A toy's gear case, 55 × 25 mm, needs a lid that also bears the free ends of its shafts. The datum is the rear axle's centre, at the case's rim. The rim's outline reaches from 46 mm forward to 9 mm behind, and from 9 mm below to 15.7 mm above; more than 9.5 mm forward, its lower edge is only 2.5 mm below. Behind the axle its top slopes straight down, to 5.5 mm above at 7.8 mm behind.

Three fixed 2 mm steel pins, their ends chamfered by 0.2 mm, stand 25.0, 15.8 and 6.5 mm forward, all 6.5 mm up. They end 0.55, 0.85 and 1.15 mm above the rim. The gears that spin on them end 5.2, 2.7 and 0.2 mm below it and must not wander along the pins. The axle turns at about 100 rpm, is 3 mm thick here and passes through. A wheel's hub runs 1.8 mm above the rim, and its flange, 21 mm across, 2.2 mm above. Bosses for 2.3 mm screws are at (31, 17.2) forward and up, and (−0.5, 16.6). A shove on the toy puts about 30 N on the third pin's end. 200,000 a year.

The lid is a bearing, so it is moulded in acetal, in which a greased steel axle runs without a bush.

The plate is 1.6 mm thick, which leaves 0.2 mm to the wheel's hub. The axle's bore is 3.15 mm.

The first two gears end well below the rim. Posts of 4.2 mm reach down to them and stop 0.15 mm short, which keeps the gears in place and holds each pin close to its load. The third gear ends just under the plate, so its pin has only about 1.2 mm of hole. A small boss on the outside, 0.3 mm high, thickens the floor of that hole and still clears the wheel's flange by 0.3 mm, or by 0.1 mm when the axle has slid over and the hub touches the plate. The hole's lead-in and the pin's chamfer leave about 0.7 mm that bears, so the pressure there is 30 / (2 × 0.7) = 21 MPa, a third of acetal's yield strength of about 65 MPa.

All pin holes are blind, so no pin can work out toward the wheel. Two ears with 2.6 mm holes take the screws.

The part in CadQuery (millimetres):

```python
"""Gear cover. X runs backward, Y up and Z outward, to the wheel.
The rear axle's centre at the case's rim lies at (32, 12, 13.7)."""

import math
import cadquery as cq


def polar(at, radius, angle):
    return at[0] + radius * math.cos(math.radians(angle)), at[1] + radius * math.sin(math.radians(angle))


DRAFT = 1.2
CLEAR_D = 2.6
BOSS_D = 4.6
PIVOT_PLAY = 0.15
MODULE = 0.5
PINION_TEETH = 10
GEAR_TEETH = 27
CENTRES = MODULE * (PINION_TEETH + GEAR_TEETH) / 2
WHEEL_D = 24
GEAR_SEAT_D = 3
GEAR_PIN_D = 2
GEAR_PIN_L = 14
REAR_AXLE = (32, WHEEL_D / 2)
THIRD_GEAR = polar(REAR_AXLE, CENTRES, 135)
GEARS_AT = [(THIRD_GEAR[0] - k * CENTRES, THIRD_GEAR[1]) for k in (2, 1, 0)]
CASE = ((-14, 9.5), (22.5, 9.5), (24, 3), (32, 3), (41, 3), (41, 12), (41, 17.5), (39.8, 17.5), (32, 27.7), (-14, 27.7))
CASE_T = 1.6
CASE_H = 13.7
LAST_W = 4.5
GEAR_H = 1.3
GEAR_STEP = 2.5
PIN_FLOORS = (0.2, 0.5, 0.8)
CASE_SCREWS = ((1, 29.2), (32.5, 28.6))


def grown(points, by):
    """A counterclockwise outline moved outward all round."""
    flat = [cq.Vector(*p) for p in points]
    normals = [(b - a).cross(cq.Vector(0, 0, 1)).normalized() for a, b in zip(flat, flat[1:] + flat[:1])]
    moved = [p + (m + n) * (by / (1 + m.dot(n))) for p, m, n in zip(flat, normals[-1:] + normals, normals)]
    return [(q.x, q.y) for q in moved]


def case_outline(by, h):
    """The case's outline at height h, moved outward; its third and fifth points steer the curves."""
    p = grown(CASE, by)
    return (
        cq.Workplane("XY", origin=(0, 0, h))
        .moveTo(*p[0])
        .lineTo(*p[1])
        .bezier(p[2:4], includeCurrent=True)
        .bezier(p[4:6], includeCurrent=True)
        .polyline(p[6:], includeCurrent=True)
        .close()
        .val()
    )


def lean(height, draft=DRAFT):
    return abs(height) * math.tan(math.radians(draft))


def post(at, d, h0, h1, draft=0.6):
    """A round pin, d across at h0, that narrows toward h1."""
    return cq.Solid.makeCone(
        d / 2, d / 2 - lean(h1 - h0, draft), abs(h1 - h0), cq.Vector(*at, h0), cq.Vector(0, 0, h1 - h0)
    )


def pocket(at, d, mouth, end, lead=0.3, draft=0):
    """A hole with a lead-in at its mouth, d across at its end."""
    r = d / 2 + lean(end - mouth, draft)
    return (
        cq.Workplane("XZ", origin=(*at, 0))
        .polyline([(0, mouth - 0.2), (r + lead + 0.2, mouth - 0.2), (r, mouth + lead), (d / 2, end), (0, end)])
        .close()
        .revolve(360, (0, 0, 0), (0, 1, 0))
    )


ends = [min(GEAR_H + (k + 1) * GEAR_STEP + LAST_W + 0.35, CASE_H) for k in range(3)]

part = cq.Workplane(
    obj=cq.Solid.makeLoft(
        [case_outline(-0.1, CASE_H), case_outline(-0.1 - lean(CASE_T), CASE_H + CASE_T)], True
    )
)
for at in CASE_SCREWS:
    part = part.union(post(at, BOSS_D + 0.6, CASE_H, CASE_H + CASE_T, DRAFT))
for at, end in zip(GEARS_AT[:2], ends):
    part = part.union(post(at, 4.2, CASE_H, end))
part = part.union(post(GEARS_AT[2], 4.2, CASE_H + 1, CASE_H + CASE_T + 0.3))

for at, end, floor in zip(GEARS_AT, ends, PIN_FLOORS):
    part = part.cut(pocket(at, GEAR_PIN_D + 0.02, end, floor + GEAR_PIN_L + 0.1, draft=0.55))
part = part.cut(pocket(REAR_AXLE, GEAR_SEAT_D + PIVOT_PLAY, CASE_H, CASE_H + 2))
part = part.cut(cq.Workplane("XY").pushPoints(CASE_SCREWS).circle(CLEAR_D / 2).extrude(CASE_H + 2))

result = part
```
